- Closes a storage box for laboratory leads and carries a second box on top.
- The box's rim is 184 x 86 outside, with corners of radius 12 and a wall of 2.
- Both short ends have a cable slot, open at the rim: 21 wide there, narrowing to 11.5 near the floor, 114 deep.
- Leads run through the slots while the lid is on. They should not spring out over the rim.
- The upper box stands on four feet, 10 across, 14 in from each side. With its leads it weighs about 10 N.
- Lifted off by hand, often, without tools.
- 1,200 a year.

The lid must locate itself, come off with one hand and hold the leads down. I mould it in ABS, in one piece.

The plate has the box's outline and is 2.5 thick. The upper box's feet stand near the corners, so their 10 N goes almost straight into the walls below.

A lip 6 deep and 1.5 thick drops inside the rim with 0.3 mm of play all round. The lid centres but never grips, so only weight holds it against the leads. Under the upper box that is 10 N, and no catch is needed. With no box on it the lid has only its own 0.5 N, and a stiff lead can raise it. So the top box's lid, as drawn, does not surely hold the leads down. Each box must come with a hook-and-loop strap, and the slack of its leads must be coiled and tied with it before the lid goes on. The coil then cannot spring up, and the lid still lifts off with one hand.

At each short end a tab, 20.2 wide at its root and 16 long, fills the top of the cable slot. It narrows downward as the slot does, so it enters freely. The leads stay below it, with nearly 100 mm of slot left open for them.

The tab is 2.7 thick at its root, where it reaches 0.4 into the lip. The drafts of tab and lip draw the two apart by 0.27 over the lip's depth, so they still overlap by 0.13 at its end. A tab of 2.5 would part from the lip 4.4 below the plate and leave a slit between the two, 1.6 deep and only 0.07 wide at its mouth. No mould can form that.

The part in CadQuery (millimetres):

```python
"""Box lid."""

import cadquery as cq

DRAFT = 1
BOX = (86, 184, 134)
BOX_R = 12
BOX_WALL = 2
LID_T = 2.5
BOX_SLOT_W = (21, 11.5)
LID_TAB = 16
LIP_H = 6
LIP_T = 1.5


def box_outline(inset=0):
    """The outline of the box, moved inward."""
    return (
        cq.Sketch()
        .rect(BOX[0] - 2 * inset, BOX[1] - 2 * inset)
        .vertices()
        .fillet(BOX_R - inset)
    )


plate = (
    cq.Workplane("XY")
    .placeSketch(box_outline())
    .extrude(LID_T, taper=2)
    .faces(">Z")
    .edges()
    .fillet(1.5)
)

lip = BOX_WALL + 0.3
underside = cq.Workplane("XY").workplane(invert=True)
rim = underside.placeSketch(box_outline(lip)).extrude(LIP_H, taper=DRAFT, combine=False)
cavity = (
    cq.Workplane("XY")
    .workplane(offset=-LIP_H)
    .placeSketch(box_outline(lip + LIP_T))
    .extrude(LIP_H, taper=DRAFT)
)

# tabs close the tops of the slots; they reach into the lip, so that the drafts open no slit between them
tabs = (
    underside.pushPoints([(0, side * (BOX[1] / 2 - 1.35)) for side in (-1, 1)])
    .rect(BOX_SLOT_W[0] - 0.8, 2.7)
    .extrude(LID_TAB, taper=1.6, combine=False)
)

result = plate.union(rim.cut(cavity)).union(tabs)
```
